At the free end of a belt axis, a pulley turns on this shaft, and a second axis or an encoder can be driven from it. 300 are needed a year. Positions are along the axis from the pulley's middle.

- A customer's 14 mm shaft with a 5 mm key (DIN 6885) plugs in from either side and may take up to 8 N m.
- Nothing may stand out past the housing's side faces at ±32 mm.
- The pulley's hub has a 28 mm bore, reaches ±10 mm and is driven by an 8 x 7 x 18 mm key.
- Loose spacers with a 28.1 mm bore lie between 10 and 15 mm on both sides.
- Ball bearings of 25 mm bore and 12 mm width start at ±15 mm and need a tight inner ring.
- The belt pulls across the middle with up to 1 kN.

Plugging in from both sides calls for a bore right through: 14 mm H7, reamed, with a 5 mm keyway broached along its full length. Both mouths have a 1 mm chamfer to lead the customer's shaft in.

The wall is the thing to watch. The bore's keyway reaches 9.3 mm from the axis, and its corners leave about 2.6 mm in the reliefs beside the journals. I put the pulley's keyway on the opposite side. It is 4 mm deep and leaves 3 mm above the bore; on the same side the two would nearly meet.

Outside, the pulley's seat is 27.98 mm, with shoulders at ±15 mm for the bearings and journals ground to 25.01 mm. The shaft ends at ±28 mm, 4 mm inside the housing's faces. It is turned from C45 and blackened.

The part in FreeCAD (millimetres):

```python
"""Idler shaft. Hollow, for a plug-in shaft to a second axis or an encoder."""

import FreeCAD as App
import Part
from FreeCAD import Vector

EDGE_BREAK = 0.3
BEARING_BORE = 25
BEARING_WIDTH = 12
BEARING_X = 15  # inner face
CLIP_X = BEARING_X + BEARING_WIDTH
HUB_BORE = 28
JOURNAL, SHAFT_END, SHAFT_CHAMFER = BEARING_BORE + 0.01, CLIP_X + 1, 1  # m5
SHAFT_MIDDLE, RELIEF, RELIEF_WIDTH = HUB_BORE - 0.02, 24.4, 2
COUPLING_BORE = 14  # H7, for the customer's shaft
HUB_KEY = (8, 7, 18)
HUB_KEY_SHAFT = 4
STUB_KEY = (5, 5, 14)
STUB_KEY_HUB = 2.3


def shaft_body():
    """The shaft before it is bored: pulley seat with its keyway toward +x, reliefs and journals; axis along z."""
    width, _, length = HUB_KEY
    half = [(0, SHAFT_END), (JOURNAL / 2 - SHAFT_CHAMFER, SHAFT_END), (JOURNAL / 2, SHAFT_END - SHAFT_CHAMFER),
            (JOURNAL / 2, BEARING_X + RELIEF_WIDTH), (RELIEF / 2, BEARING_X + RELIEF_WIDTH), (RELIEF / 2, BEARING_X),
            (SHAFT_MIDDLE / 2 - EDGE_BREAK, BEARING_X), (SHAFT_MIDDLE / 2, BEARING_X - EDGE_BREAK)]
    points = [Vector(r, 0, z) for r, z in half + [(r, -z) for r, z in reversed(half)]]
    profile = Part.Face(Part.makePolygon(points + points[:1]))
    body = profile.revolve(Vector(0, 0, 0), Vector(0, 0, 1), 360)

    x, r, z = HUB_BORE / 2 - HUB_KEY_SHAFT, width / 2, (length - width) / 2
    slot = Part.Wire([
        Part.LineSegment(Vector(x, -r, -z), Vector(x, -r, z)).toShape(),
        Part.Arc(Vector(x, -r, z), Vector(x, 0, z + r), Vector(x, r, z)).toShape(),
        Part.LineSegment(Vector(x, r, z), Vector(x, r, -z)).toShape(),
        Part.Arc(Vector(x, r, -z), Vector(x, 0, -z - r), Vector(x, -r, -z)).toShape(),
    ])
    return body.cut(Part.Face(slot).extrude(Vector(HUB_KEY_SHAFT, 0, 0)))


# The bore with its chamfers, drawn on the -x side so that its seam falls in the stub's keyway
bore_radius = COUPLING_BORE / 2
half = [(0, SHAFT_END), (bore_radius + SHAFT_CHAMFER, SHAFT_END), (bore_radius, SHAFT_END - SHAFT_CHAMFER)]
points = [Vector(-r, 0, z) for r, z in half + [(r, -z) for r, z in reversed(half)]]
bore = Part.Face(Part.makePolygon(points + points[:1])).revolve(Vector(0, 0, 0), Vector(0, 0, 1), 360)

depth = bore_radius + STUB_KEY_HUB
keyway = Part.makeBox(depth, STUB_KEY[0], 2 * SHAFT_END, Vector(-depth, -STUB_KEY[0] / 2, -SHAFT_END))

result = shaft_body().cut(bore).cut(keyway)
Part.show(result)
```
